Each palm of our companion robot glows blue. This piece is the glowing surface: it spreads the light of two small lamps and closes the hand. Two per robot, so 20,000 a year.

Datum: centre of the lamp board's front face, z out of the hand. The board is 22 x 12 x 1 mm. The hand's two halves leave an oval opening, 30.2 x 15.2 mm at the skin and widening inward by 2° a side. The hand's surface is about 10 mm out and gently domed; the piece should continue it flush. Across the oval's short axis, slots 11 mm from the centre hold the ends of the board. They have 1.53 mm left in front of it, over a length of 22.3 mm.

It gets touched and wiped, and knocked against the table now and then. No glue or screws.

Light has to pass evenly, and the piece must survive knocks, so it is diffusing polycarbonate, injection moulded.

A solid plug would be 10 mm thick, slow to cool and prone to sinks. It is hollowed from behind instead, to a 1.6 mm dome and 1.2 mm sides. That also gives the lamps some distance in which to spread. The inside corner under the dome has a 0.8 mm radius.

The hand's halves lean in by 1.5° from their seam for draft, and the dome leans with them. Without that it would stand about 0.2 mm proud at the two ends of the oval. A faint ridge of 3° therefore crosses its middle, in line with the seam. The hollow comes down toward the ends too, but without the ridge, and the dome's wall stays within about 0.1 mm of its 1.6 mm.

The sides narrow outward by 2°, like the opening, with about 0.1 mm of clearance all round. The piece seats from inside and can't be pulled out.

At the back, two flange tabs, 12 mm wide and 1.5 mm thick, stand some 3 mm past the oval's long sides. They enter the slots in front of the board, so closing the hand traps both. The flank of one tab also takes the gate, out of sight. The slots begin 9.9 mm from the centre, so about 2.5 mm of the flank stays free beside the oval. At the tab's end a vestige would have only 0.15 mm.

The model, in build123d:

```python
"""Hand window. The light in the palm; z points out of the hand. The front face of the lamp board, the brief's datum, lies at z = 8.5."""

import math
from bisect import bisect
from functools import cache
from itertools import accumulate
from build123d import *

ARM_WALL = 1.6
DRAFT = 0.75
ROOT_R = ARM_WALL / 2  # inside corners between thin walls
HAND = ((-49, 0.5, 6.5, -3.5, 3.5, 2, 2), (-47.5, -4.5, 12, -10, 10, 2, 2), (-42, -11.5, 17.5, -17, 17, 2.1, 2.1), (-32, -17.4, 21, -21.5, 21.5, 2.3, 2.3),
        (-20, -20, 22, -22.5, 22.5, 2.5, 2.5), (3, -21.3, 21.7, -20.3, 20.3, 2.7, 2.7))
HAND_HOLLOW = tuple((*row[:5], row[5] - 0.1, row[6] - 0.1) for row in HAND)  # a little less full, so that the hollow follows the dome's draft without its ridge
PALM = Plane((1, 0, -27), (0, 1, 0), (-math.cos(math.radians(38)), 0, -math.sin(math.radians(38))))
WINDOW_L, WINDOW_W, WINDOW_BACK = 30, 15, 8.5
SPOT_BOARD = (22, 12, 1)


def tan(degrees):
    return math.tan(math.radians(degrees))


def polygon(points, r=0):
    face = Face(Wire.make_polygon([(u, v, 0) for u, v in points]))
    face = face if face.normal_at().Z > 0 else Face(Wire.make_polygon([(u, v, 0) for u, v in reversed(points)]))
    return face.fillet_2d(r, face.vertices()) if r else face


def prism(plane, points, length, draft=0, r=0):
    """A polygon on the plane, drawn along its normal and narrowing by the draft."""
    face = polygon(points, r)
    return plane * (Solid.extrude_taper(face, (0, 0, length), draft) if draft else Solid.extrude(face, (0, 0, length)))


def rib(xs, ys, zs, way="+z", draft=DRAFT, r=0):
    """A block that has these sizes at its tip, which points along way, and grows toward its root."""
    spans, k, sign = [sorted(v) for v in (xs, ys, zs)], "xyz".index(way[1]), int(way[0] + "1")
    length, root = spans[k][1] - spans[k][0], [sum(s) / 2 for s in spans]
    root[k], grow = spans[k][sign < 0], length * tan(draft)
    u, v = ((spans[i % 3][1] - spans[i % 3][0]) / 2 + grow for i in (k + 1, k + 2))
    plane = Plane(root, [i == (k + 1) % 3 for i in range(3)], [sign * (i == k) for i in range(3)])
    return prism(plane, [(-u, -v), (u, -v), (u, v), (-u, v)], length, draft, r and r + grow)


def block(xs, ys, zs):
    return rib(xs, ys, zs, draft=0)


def span(middle, size):
    return middle - size / 2, middle + size / 2


def outline(z, x0, x1, y0, y1, before, behind, mid, lean=0, side=0):
    """A rounded outline at height z, widest at y = mid, leaning in from there for draft. With side, that half only, run a little past mid."""
    x, half, edges, steps = (x0 + x1) / 2, (x1 - x0) / 2, [], 14
    for deep, power in [(y0 - mid, before)] * (side < 1) + [(y1 - mid, behind)] * (side > -1):
        inward = min(lean * abs(deep), 0.6 * half)
        turns = [k * math.pi / 400 for k in range(401)]
        rise = [math.sin(t) ** (2 / power) if 0 < k < 400 else 0 for k, t in enumerate(turns)]
        fine = [Vector(x + (half - inward * r) * math.copysign(abs(math.cos(t)) ** (2 / power), math.cos(t)), mid + deep * r, z) for t, r in zip(turns, rise)]
        run = [0, *accumulate((b - a).length for a, b in zip(fine, fine[1:]))]
        spots = [(bisect(run, s := run[-1] * k / steps) - 1, s) for k in range(1, steps)]
        points = [fine[0], *(fine[i] + (fine[i + 1] - fine[i]) * ((s - run[i]) / (run[i + 1] - run[i])) for i, s in spots), fine[-1]]
        ways = [Vector(-inward, way * deep, 0).normalized() * (run[-1] / steps) for way in (1, -1)]
        points = [points[0] - ways[0], *points, points[-1] + ways[1]] if side else points
        edges.append(Edge.make_spline(points, ways, parameters=list(range(len(points))), scale=False))
    return Wire([*edges, Edge.make_line(points[-1], points[0])] if side else edges)


def even(rows, count):
    """Rows at even steps, on curves that pass through the given ones and never overshoot them."""
    steps = [math.hypot(b[0] - a[0], max(abs(v - u) for u, v in zip(a[1:5], b[1:5]))) for a, b in zip(rows, rows[1:])]
    rates = [[(v - u) / h for u, v in zip(a, b)] for a, b, h in zip(rows, rows[1:], steps)]
    slopes = [rates[0], *([2 * p * q / (p + q) if p * q > 0 else 0 for p, q in zip(a, b)] for a, b in zip(rates, rates[1:])), rates[-1]]
    out = []
    for i in range(count):
        s, k = i * sum(steps) / (count - 1), 0
        while k < len(steps) - 1 and s > steps[k]:
            s, k = s - steps[k], k + 1
        t, h = s / steps[k], steps[k]
        out.append([(1 + 2 * t) * (1 - t) ** 2 * a + t * (1 - t) ** 2 * h * p + t * t * (3 - 2 * t) * b + t * t * (t - 1) * h * q
                    for a, b, p, q in zip(rows[k], rows[k + 1], slopes[k], slopes[k + 1])])
    return out


@cache
def skin(rows, wall=0, mid=0, side=0, draft=1.5, count=12):
    """A smooth solid along z through the rows; with wall, the room that far inside it."""
    rows, wires, outward = even(rows, count), [], (-1, 1, -1, 1)
    for k, (z, *sides, before, behind) in enumerate(rows):
        a, b = rows[max(k - 1, 0)], rows[min(k + 1, count - 1)]
        slopes = [(b[i] - a[i]) / (b[0] - a[0]) * way for i, way in enumerate(outward, 1)]
        shift = wall * math.sin(math.atan(sum(slopes) / 4))
        sides = [v - way * (wall * math.hypot(1, s) - shift * s) for v, s, way in zip(sides, slopes, outward)]
        lean = tan(draft) * min(math.hypot(1, max(map(abs, slopes[:2]))), 4)
        wires.append(outline(z + shift, *sides, before, behind, sum(sides[2:]) / 2 if mid is None else mid, lean, side))
    return Solid.make_loft(wires)


def window_form(more=0, z0=WINDOW_BACK):
    """The oval of the hand light, narrowing outward."""
    return PALM * Solid.make_loft([Wire([Edge.make_ellipse(WINDOW_L / 2 + more + (18 - z) * tan(2), WINDOW_W / 2 + more + (18 - z) * tan(2), Plane.XY.offset(z))]) for z in (z0, 26)], True)


def window_room(wall, r=0):
    """The hollow of the hand window, with this radius under its dome."""
    room = PALM.to_local_coords(skin(HAND_HOLLOW, wall + r, 0, 0, 0, 11) & window_form(-wall * 0.75 - r, WINDOW_BACK - 1)).solid()
    return room.offset_3d([], r, kind=Kind.ARC) if r else room


with BuildPart() as window:
    add(PALM.to_local_coords(skin(HAND, count=11) & window_form()))  # with the draft of the hand's halves, to lie flush
    add(block(span(0, SPOT_BOARD[1]), span(0, SPOT_BOARD[0]), (WINDOW_BACK, WINDOW_BACK + 1.5)))
    add(window_room(ARM_WALL, ROOT_R), mode=Mode.SUBTRACT)

result = window.part
```
